Two contacts meet inside each interrupter of a 12 kV vacuum breaker. This is the one that stands still.

- 1,250 A continuous; it breaks 25 kA, within 10,000 operations.
- The arc must not burn in one place.
- Stem behind it: 28 across, with a spigot 20 across and 3 high, brazed in vacuum.
- Opposite contact: 58 across, pressed on with 2,750 N, and 11 away when open. It touches on a flat ring from 22 to 38 across. Four slots, 4 wide, run out from that ring to its rim. Seen from its back they curl anticlockwise, and they must lie over the slots of this part.
- Open gap: 75 kV impulse.
- A vapour shield surrounds the pair, 81.6 across inside.
- The pair may wear by 3 in all.
- 3,000 a year.

An arc of 25 kA would melt a plain disc where it stood. So four spiral slots, 4 wide and right through, divide this one into arms. The current has to follow the arms, and its field drives the arc round the rim.

The slots curl anticlockwise seen from the contact face. Facing its partner, the arms then lie over each other and push the arc the same way.

Copper-chromium conducts, resists the arc and doesn't weld easily. The blank is pressed from powder, then turned and slotted.

It is 58 across, like its partner, which leaves over 11 to the shield. The middle is dished by 2 and the rim falls back by 1.5, so the pair touches only on the flat ring. Rounded rims keep the field low across the open gap. A thickness of 12 leaves ample metal after wear, even over the 3 deep recess that centres it on the stem.

The model, in build123d:

```python
"""Fixed contact. Of the other hand, so that the arms of the pair lie over each other."""

from math import cos, radians, sin
from build123d import *

def polar(centre, radius, angle):
    return centre[0] + radius * cos(radians(angle)), centre[1] + radius * sin(radians(angle))


O = (0, 0)
SPIGOT = (20, 3)
CONTACT_D, CONTACT_T, CONTACT_SLOTS, CONTACT_SLOT_W, CONTACT_DISH = 58, 12, 4, 4, (16, 2)
CONTACT_SPIRAL = [(14, 0), (22, 42), (32, 80)]  # radius and angle along a slot


def outline(points, plane=Plane.XY):
    """A closed outline; a third number rounds that corner."""
    with BuildSketch(plane) as sketch:
        Polygon(*[p[:2] for p in points], align=None)
        for u, v, radius in (p for p in points if len(p) == 3):
            fillet(sketch.vertices().sort_by_distance((u, v, 0))[0], radius)
    return sketch.sketch


def section(points):
    """Half the section (radius, height) of a round piece."""
    return outline(points, Plane.XZ)


def rounds(d, places=(O,), plane=Plane.XY):
    with BuildSketch(plane) as sketch:
        with Locations(*places):
            Circle(d / 2)
    return sketch.sketch


def level(z):
    return Plane.XY.offset(z)


CUT = dict(mode=Mode.SUBTRACT)


def contact_blank():
    """Copper-chromium. The pair touches on a ring, which lies on z = 0."""
    r, (dish, deep) = CONTACT_D / 2, CONTACT_DISH
    with BuildPart() as part:
        revolve(section([(0, deep), (dish / 2, deep), (dish / 2 + 3, 0), (19, 0), (r, 1.5, 2), (r, CONTACT_T, 2), (0, CONTACT_T)]))
        extrude(rounds(SPIGOT[0], plane=level(CONTACT_T)), -SPIGOT[1], **CUT)
    return part.part


def make_contact():
    """The current in its spiral arms drives the arc round the rim."""
    with BuildLine() as spiral:
        ThreePointArc(*[polar(O, *point) for point in CONTACT_SPIRAL])
    with BuildPart() as part:
        add(contact_blank())
        with BuildSketch():
            with PolarLocations(0, CONTACT_SLOTS):
                SlotArc(spiral.edge(), CONTACT_SLOT_W)
        extrude(amount=CONTACT_T, **CUT)
    return part.part


with BuildPart() as part:
    add(make_contact())
    mirror(about=Plane.XZ, mode=Mode.REPLACE)

result = part.part
```
